Two chain drives sit at the front of a small farm robot and need a cover against grain, dust and hands. The chains are adjusted now and then, so it must come away quickly and leave both drives open from above and in front.

The datum is the deck's top surface on the centre line, at the cover's rear edge; y runs forward and z up.

- The deck sheet ends 0.3 mm behind the datum, and the two surfaces should be level.
- Side panels stand with their outer faces at x ±210. Their front edges will be cut to suit the cover.
- Ledges on the panels lie at z −1.2, with M5 threads at x ±190, y 35.
- A frame tube's front face is at y 125.3, from z −115 to −95, with M5 threads at x ±60, z −105.
- The drives reach z −44 as far forward as y 102, and y 125 at z −92.
- The frame is welded, so threads may be slightly out of place.
- Twenty a year, used in sun.

One folded strip can cover the top and front of both drives and lift away whole. I make it in 1.2 mm aluminium 5052, laser-cut, folded on a brake and powder coated. At 20 a year a pressed or moulded cover would not repay its tool.

The strip is 420 mm wide, flush with the side panels. From the deck it runs level for 73.5 mm, slopes down 43 mm over a 53 mm run, then drops 72 mm to the underside of the frame tube. The slope starts far enough forward to clear the drives. Two folds across the full width stiffen the thin sheet.

Four M5 screws hold it: two down into the ledges and two back into the frame tube. Their holes are 6.6 mm, which leaves 0.8 mm of movement each way for weld and bend errors. Rearward, though, the cover meets the deck after 0.3 mm, and a frame welded short uses that up just as a cover folded long does. Where the two together come to more than 0.3 mm, 0.5 mm shim washers must be glued to the tube round its two threads; they set the cover forward and bring the allowance to 0.8 mm. Undoing those four frees the whole cover for chain adjustment.

CAD program (FreeCAD, mm):

```python
"""Nose. Covers both drives, and comes off by four screws; z = 0 is the deck's top, and y = 0 lies 180 mm behind the cover's rear edge."""

import FreeCAD as App
import Part
from FreeCAD import Vector

SIDES = (1, -1)  # right, left
LOOSE = {4: 5.5, 5: 6.6, 8: 10.5}  # holes that take up weld and bend tolerance
SHEET = 1.2
HALF_WIDTH = 210
DECK_Z = 233
NOSE_Y, NOSE_RUN, NOSE_DROP = 306.5, 53, 43  # sloping nose
NOSE_SEAM_Y, NOSE_SCREW_Y = 180, 215  # the nose lifts off to set the chains
TUBE = 20
WHEEL_D, BEARING_H = 200, 18
WHEEL_Z = WHEEL_D / 2
FRAME_BOTTOM = WHEEL_Z + BEARING_H
FRAME_Z = FRAME_BOTTOM + TUBE / 2
NOSE_BOLT_X = 60
BOX_BOLT_X = 190
NOSE_SCREWS = [(s * BOX_BOLT_X, NOSE_SCREW_Y) for s in SIDES]


def folded(points, t, half_width):
    """Folded sheet, from its section in y and z. One face runs through the points, the metal lies to its left, inside the bends, and the inside radius is t."""
    near = [Vector(0, y, z) for y, z in points]
    lefts = [Vector(1, 0, 0).cross(b - a).normalize() for a, b in zip(near, near[1:])]
    mitres = [lefts[0], *((a + b) * (1 / (1 + a.dot(b))) for a, b in zip(lefts, lefts[1:])), lefts[-1]]
    far = [p + mitre * t for p, mitre in zip(near, mitres)]
    section = Part.Face(Part.makePolygon([*near, *reversed(far), near[0]]))
    sheet = section.translated(Vector(-half_width, 0, 0)).extrude(Vector(2 * half_width, 0, 0))
    for corners, radius in ((far[1:-1], t), (near[1:-1], 2 * t)):
        bends = [e for e in sheet.Edges if any(e.CenterOfMass.distanceToPoint(p) < 0.001 for p in corners)]
        sheet = sheet.makeFillet(radius, bends)
    return sheet


def holes(points, d, axis):
    """Cylinders centred on the points, to be cut as holes through the sheet."""
    return [Part.makeCylinder(d / 2, 4 * SHEET, p - axis * (2 * SHEET), axis) for p in points]


nose = folded([(NOSE_Y, FRAME_BOTTOM - DECK_Z), (NOSE_Y, -NOSE_DROP), (NOSE_Y - NOSE_RUN, 0), (NOSE_SEAM_Y, 0)], SHEET, HALF_WIDTH)
nose = nose.cut(holes([Vector(s * NOSE_BOLT_X, NOSE_Y, FRAME_Z - DECK_Z) for s in SIDES], LOOSE[5], Vector(0, 1, 0)))
nose = nose.cut(holes([Vector(x, y, 0) for x, y in NOSE_SCREWS], LOOSE[5], Vector(0, 0, 1)))

result = nose
Part.show(result)
```
